On a robot's elbow a servo motor stands out of a round machined face, 196 mm across, and needs a cover against knocks and flying chips. The motor is 100 mm square and reaches 125 mm beyond the face on its centre. Its plug points to the front, 100 mm from the face, and a 12 mm lead must leave on that side. The face has three M5 threads, 13 mm deep, on a 176 mm circle: one straight to the rear, the others 120° apart. The elbow swings at up to 180° a second in coolant mist; the motor itself is sealed. 60 a year are needed.

At 60 a year, with deep screw wells and a slanted window, a mould would not pay. I print the hood in PA12 powder with a 3 mm wall and paint it. Printing needs no draft and no supports inside the wells.

It starts as a 196 mm circle on the face and shrinks to a rounded end 152 mm out, which leaves 24 mm beyond the motor.

The screws sit at the wide end, where the hood then narrows above them. Long screws from the outer end would be clumsy, so each seat is 5 mm thick and lies at the bottom of a 10.5 mm well. A straight driver reaches it, and an M5 × 16 has 11 mm of thread. Each well opens sideways where the wall over it would run out to a feather edge.

The lead leaves through a slot of 90 by 30 mm in the front. The lead fills only 12 mm of its length, and through the rest, 30 mm wide, flying chips would reach the plug. So I glue a 2 mm nitrile rubber sheet of 110 by 50 mm inside, over the slot. It has a 12 mm hole for the lead, 25 mm from the slot's middle toward its upper end and 6 mm off its centre line toward the hood's outer end, where the plug is near. A slit from the hole to the slot's lower end lets the lead's connector through and closes behind it. Some mist still gets in by the slit, which the sealed motor tolerates.

The model, in CadQuery:

```python
"""Elbow hood. The origin is the middle of the elbow's round face, with x outward, y to the rear and z up; the motor's lead leaves by the window."""

import math
import cadquery as cq

ELBOW_R = 98
HOOD_WINDOW, HOOD_WINDOW_AT, HOOD_WINDOW_LEAN = (90, 30), (76, -12), 54
CLEAR = {3: 3.4, 4: 4.5, 5: 5.5, 6: 6.6, 8: 9, 10: 11, 12: 13.5, 16: 17.5}
HEAD = {3: 5.5, 4: 7, 5: 8.5, 6: 10, 8: 13, 10: 16, 12: 18, 16: 24}


def section(x, y0, y1, z0, z1, n):
    """The outline across X at x: y0 to y1 wide at height 0, z0 to z1 high. n: 2 an ellipse, 3 full, 6 nearly square."""
    y, half, edges = (y0 + y1) / 2, (y1 - y0) / 2, []
    for high in (z1, z0):
        turns = [k * math.pi / 400 for k in range(401)]
        rise = [abs(math.sin(t)) ** (2 / n) if 0 < k < 400 else 0 for k, t in enumerate(turns)]
        fine = [cq.Vector(x, y + half * math.copysign(abs(math.cos(t)) ** (2 / n), math.cos(t)), high * r) for t, r in zip(turns, rise)]
        run = [0]
        for a, b in zip(fine, fine[1:]):
            run.append(run[-1] + (b - a).Length)
        points = [fine[0]]
        for k in range(1, 12):
            s = run[-1] * k / 12
            i = max(j for j, length in enumerate(run) if length <= s)
            points.append(fine[i] + (fine[i + 1] - fine[i]) * ((s - run[i]) / (run[i + 1] - run[i])))
        points.append(fine[-1])
        ways = [cq.Vector(0, 0, math.copysign(run[-1] / 12, way * high)) for way in (1, -1)]
        edges.append(cq.Edge.makeSpline(points, tangents=ways, parameters=list(range(13)), scale=False))
    return cq.Wire.assembleEdges(edges)


def rounded(s, radius):
    """Rows that close the far end s, flat with an edge of that radius, from the tip inward."""
    x, y0, y1, z0, z1, n = s
    out = []
    for f in (0.12, 0.2, 0.3, 0.4, 0.5, 0.6, 0.7, 0.8, 0.87, 0.93, 0.97, 0.99, 1):
        edge = radius * (1 - f)
        out.append((x - radius * (1 - math.sqrt(1 - f * f)), y0 + edge, y1 - edge, z0 + edge, z1 - edge, n))
    return out


def even(rows):
    """Rows at even steps, on curves that pass through the given ones and never overshoot them: a loft through uneven sections bulges."""
    steps = [math.hypot(b[0] - a[0], max(abs(v - u) for u, v in zip(a[1:5], b[1:5]))) for a, b in zip(rows, rows[1:])]
    rates = [[(v - u) / h for u, v in zip(a, b)] for a, b, h in zip(rows, rows[1:], steps)]
    slopes = [rates[0], *([2 * p * q / (p + q) if p * q > 0 else 0 for p, q in zip(a, b)] for a, b in zip(rates, rates[1:])), rates[-1]]
    out, count = [], min(max(round(sum(steps) / 15), 20), 40)
    for i in range(count):
        s, k = i * sum(steps) / (count - 1), 0
        while k < len(steps) - 1 and s > steps[k]:
            s, k = s - steps[k], k + 1
        t, h = s / steps[k], steps[k]
        out.append([(1 + 2 * t) * (1 - t) ** 2 * a + t * (1 - t) ** 2 * h * p + t * t * (3 - 2 * t) * b + t * t * (t - 1) * h * q for a, b, p, q in zip(rows[k], rows[k + 1], slopes[k], slopes[k + 1])])
    return out


def body(rows, radius, wall=0.0, past=1.0):
    """A smooth solid along X through rows (x, y0, y1, z0, z1, n), square at its start and flat with an edge of that radius at its end.
    With wall: the room inside, which runs past the open start."""
    if wall:
        inner = []
        for k, r in enumerate(rows):
            a, b = rows[max(k - 1, 0)], rows[min(k + 1, len(rows) - 1)]
            sides = [r[i] + wall * math.hypot(1, (b[i] - a[i]) / (b[0] - a[0])) * (1 if i % 2 else -1) for i in range(1, 5)]
            inner.append((r[0], *sides, r[5]))
        inner[0] = (inner[0][0] - past, *inner[0][1:])
        inner[-1] = (inner[-1][0] - wall, *inner[-1][1:])
        rows = inner
    rows = rows[:-1] + rounded(rows[-1], max(radius - wall, 1))[::-1]
    return cq.Workplane(obj=cq.Solid.makeLoft([section(*r) for r in even(rows)]))


def screw_rods(d, x0, x1):
    return cq.Workplane("YZ", origin=(x0, 0, 0)).polarArray(ELBOW_R - 10, 0, 360, 3).circle(d / 2).extrude(x1 - x0)


ELBOW_HOOD_ROWS = [(0, -98, 98, -98, 98, 2), (40, -98, 96, -96, 96, 2.3), (100, -94, 88, -86, 88, 2.8), (152, -82, 76, -72, 76, 3)]
ELBOW_HOOD_MOUTHS = {0: 46, 120: 98, 240: 90}

outer = body(ELBOW_HOOD_ROWS, 26)
hood = outer.cut(body(ELBOW_HOOD_ROWS, 26, wall=3))

# Tubes from the outside down to the seat, so that a straight driver reaches short screws.
well = HEAD[5] + 2
hood = (
    hood.union(screw_rods(HEAD[5] + 7, 0, 160).intersect(outer))
    .cut(screw_rods(well, 5, 160))
    .cut(screw_rods(CLEAR[5], 0, 5))
)
for angle, start in ELBOW_HOOD_MOUTHS.items():
    mouth = (
        cq.Workplane("YZ", origin=(start, 0, 0))
        .center(ELBOW_R - 10 + well, 0)
        .rect(2 * well, well)
        .extrude(160 - start)
        .rotate((0, 0, 0), (1, 0, 0), angle)
    )
    hood = hood.cut(mouth)

# a slit rubber sheet, glued inside, closes it round the lead
window = (
    cq.Workplane("XZ")
    .workplane(offset=70)
    .center(*HOOD_WINDOW_AT)
    .slot2D(*HOOD_WINDOW, HOOD_WINDOW_LEAN)
    .extrude(30)
)

result = hood.cut(window)
```
